Two motor controllers in a sealed boat must shed their heat into the water. Design the piece between them and a water-cooled plate, whose boss comes up through the hull.

The datum is the centre of the hull's inner face, where a flat of 136 x 130 mm is free.
- The boss is 84 x 68 mm with 6 mm corner radii. It stands 6 mm above that face, with M4 threads at x = -28, 0 and 28.
- The two boards are 124 x 51 mm, centred at y = ±33, with M3 screws at ±57 and ±20.5 from each centre.
- Their hot area is 44 x 46 mm, centred at x = 14, under a 1.25 mm thermal pad of 6 W/mK, to be squeezed to 1.
- Each board gets a bonded potting frame, 128.4 x 55.4 mm outside.

Your piece and the plate also clamp the hull between them. A 3 mm rubber gasket between the plate's flange and the hull's underside is squeezed to 2.3 mm as the boss is drawn up to its 6 mm. Allow 40 W from each board at peak.

Heat and clamping take the same path here, so I mill one block of 6061-T6. It measures 130 x 124 mm, just enough to seat both potting frames, and is 10 mm thick.

A 6 mm pocket in the underside takes the boss with 0.3 mm play all round. The rim bears on the hull while the pocket's roof meets the boss. Three 4.5 mm holes pass the screws through the remaining 4 mm, in the lane between the frames.

Eight posts, 4 mm high and tapped M3, hold the boards up so that resin can run beneath. Two raised pads, 3 mm high, leave the thermal pad its 1 mm. About 1,060 mm² of each pad lies straight over the boss. There, 40 W through 7 mm of aluminium loses about 1.6 K. The outer 22 mm of each raised pad overhang the boss: their 19 W first run sideways through a section of 44 x 13 mm, which adds up to about 2.2 K at the far edge. The thermal pad, over its whole area, loses about 3.3 K.

The part in CadQuery (millimetres):

```python
"""Heat sink. Carries both speed controllers. It seats on the cooling plate's boss, with heat paste, and clamps the hull between the two."""

import math
import cadquery as cq

SIDES = (-1, 1)  # port, starboard
PITCH = {2: 0.4, 3: 0.5, 4: 0.7, 5: 0.8, 6: 1}
CLEAR = {2: 2.4, 2.2: 2.6, 3: 3.4, 4: 4.5, 5: 5.5, 6: 6.6, 12: 12.3}
COOLER_L = 98
COOLER_W = 82
COOLER_LAP = 7
COOLER_SCREWS = (-28, 0, 28)
SINK_L, SINK_W, SINK_T, SINK_RIB, SINK_POCKET = 130, 124, 10, 4, 6
ESC_Y = 33
ESC_SCREWS = (114, 41)
ESC_PAD = (14, 44, 46, 1.25)
ESC_PAD_GAP = 1
POST_D = 7


def lean(height, angle):
    return height * math.tan(math.radians(angle))


def corners(length, width):
    return [(a * length / 2, b * width / 2) for a in SIDES for b in SIDES]


def drilled_depth(d, depth):
    return depth + 2 * PITCH[d]


def tapped_hole(d, depth):
    """A blind metric thread down from z = 0, with the tap drill's run-out and point."""
    core, floor = d - PITCH[d], drilled_depth(d, depth)
    outline = [
        (0, 1),
        (d / 2, 1),
        (d / 2, -depth),
        (core / 2, -depth),
        (core / 2, -floor),
        (0, -floor - lean(core / 2, 31)),
    ]
    return cq.Workplane("XZ").polyline(outline).close().revolve(360, (0, 0), (0, 1)).val()


def cooler_boss(play=0):
    """The part of the cooling plate that stands through the bottom, in plan."""
    return (
        cq.Sketch()
        .rect(COOLER_L - 2 * (COOLER_LAP - play), COOLER_W - 2 * (COOLER_LAP - play))
        .vertices()
        .fillet(6 + play)
    )


ESC_SPOTS = [(x, side * ESC_Y + y) for side in SIDES for x, y in corners(*ESC_SCREWS)]

pocket = cq.Workplane("XY").placeSketch(cooler_boss(0.3)).extrude(SINK_POCKET)
posts = (
    cq.Workplane("XY", origin=(0, 0, SINK_T))
    .pushPoints(ESC_SPOTS)
    .circle(POST_D / 2)
    .extrude(SINK_RIB)
)
pads = (
    cq.Workplane("XY", origin=(0, 0, SINK_T))
    .pushPoints([(ESC_PAD[0], side * ESC_Y) for side in SIDES])
    .rect(*ESC_PAD[1:3])
    .extrude(SINK_RIB - ESC_PAD_GAP)
)
thread = tapped_hole(3, 5.5)

sink = (
    cq.Workplane("XY")
    .box(SINK_L, SINK_W, SINK_T, centered=(True, True, False))
    .cut(pocket)
    .union(posts)
    .union(pads)
    .copyWorkplane(cq.Workplane("XY", origin=(0, 0, SINK_T + SINK_RIB)))
    .pushPoints(ESC_SPOTS)
    .cutEach(lambda loc: thread.moved(loc), True)
    .copyWorkplane(cq.Workplane("XY", origin=(0, 0, SINK_T)))
    .pushPoints([(x, 0) for x in COOLER_SCREWS])
    .hole(CLEAR[4])
)

result = sink
```
